Closes the front bearing of a dry vacuum pump, keeps its outer ring in place and holds a store of grease. All distances run forward from the hub's end face.

- The hub is 94 mm across, with three M6 threads evenly spaced on a 39 mm radius.
- The roller bearing's outer ring, 62 mm outside and 52.5 mm inside, lies flush with the hub's face.
- The shaft, 30 mm across, turns at 1,440 rpm and reaches 5 mm forward. A snap ring 32 mm across sits on it.
- A sheet-like front cover stands 18.5 mm forward; stay behind it.
- Cooling air passes over the front, and the part should help the bearing shed heat. Expect up to 130 °C.
- Made 2,000 times a year.

A closed, finned cup with a flange suits pressure die casting in A380, which conducts heat well and brings the fins at no extra cost. Only the joint face and the three 6.6 mm holes are machined, and tumbling clears the edges.

The flange is 4 mm thick and about 94 mm across, like the hub. The dome is 70 mm across and 15 mm high, which leaves 3.5 mm to the front cover. Its cavity opens at about 55 mm, so the rim overlaps the 62 mm bearing ring by over 3 mm and holds it. The cavity is 11.5 mm deep: the shaft's end takes 5 mm, and the rest is room for grease under a 3.5 mm roof.

Fifteen ribs, 3 mm thick, stand round the dome in the air stream. They are left out beside the screws, where round recesses in the dome make room for the heads.

The model, in CadQuery:

```python
"""Bearing cap."""

from math import cos, radians, sin, tan
import cadquery as cq

CLEAR = {5: 5.5, 6: 6.6, 8: 9}
DIE_WALL = 3.5
HUB_D = 94
SEAL_OUT = 52
CAP_SCREW_R = 39
CAP_D = 70
CAP_H = 15
CAP_T = 4


def slope(length, angle):
    return length * tan(radians(angle))


def ring(radius, count, start=0):
    return [(radius * cos(radians(start + i * 360 / count)), radius * sin(radians(start + i * 360 / count))) for i in range(count)]


CAP_SCREWS = ring(CAP_SCREW_R, 3, 30)
POCKET_H = CAP_H - DIE_WALL  # holds the rollers' grease
POCKET_R = (SEAL_OUT + 2) / 2

# flange, raised cap and grease pocket
cap = (
    cq.Workplane("XZ")
    .polyline([
        (POCKET_R + slope(POCKET_H, 3), 0),
        (HUB_D / 2 + slope(CAP_T, 2), 0),
        (HUB_D / 2, CAP_T),
        (CAP_D / 2 + slope(CAP_H - CAP_T, 2), CAP_T),
        (CAP_D / 2, CAP_H),
        (0, CAP_H),
        (0, POCKET_H),
        (POCKET_R, POCKET_H),
    ])
    .close()
    .revolve(360, (0, 0), (0, 1))
)

# ribs, left out around the screws
rib = (
    cq.Workplane("XY", origin=(HUB_D / 2 - 8, 0, CAP_T))
    .placeSketch(cq.Sketch().rect(15, 3).vertices().fillet(1))
    .extrude(CAP_H - 1 - CAP_T, taper=2)
)
for angle in range(0, 360, 15):
    if (angle - 15) % 120 > 30:
        cap = cap.union(rib.rotate((0, 0, 0), (0, 0, 1), angle))

# screw head recesses
recess_h = CAP_H - CAP_T
for x, y in CAP_SCREWS:
    cap = cap.cut(cq.Workplane(obj=cq.Solid.makeCone(6, 6 + slope(recess_h, 3), recess_h, pnt=cq.Vector(x, y, CAP_T))))

# screw holes
cap = cap.cut(cq.Workplane("XY").pushPoints(CAP_SCREWS).circle(CLEAR[6] / 2).extrude(CAP_T))

result = cap
```
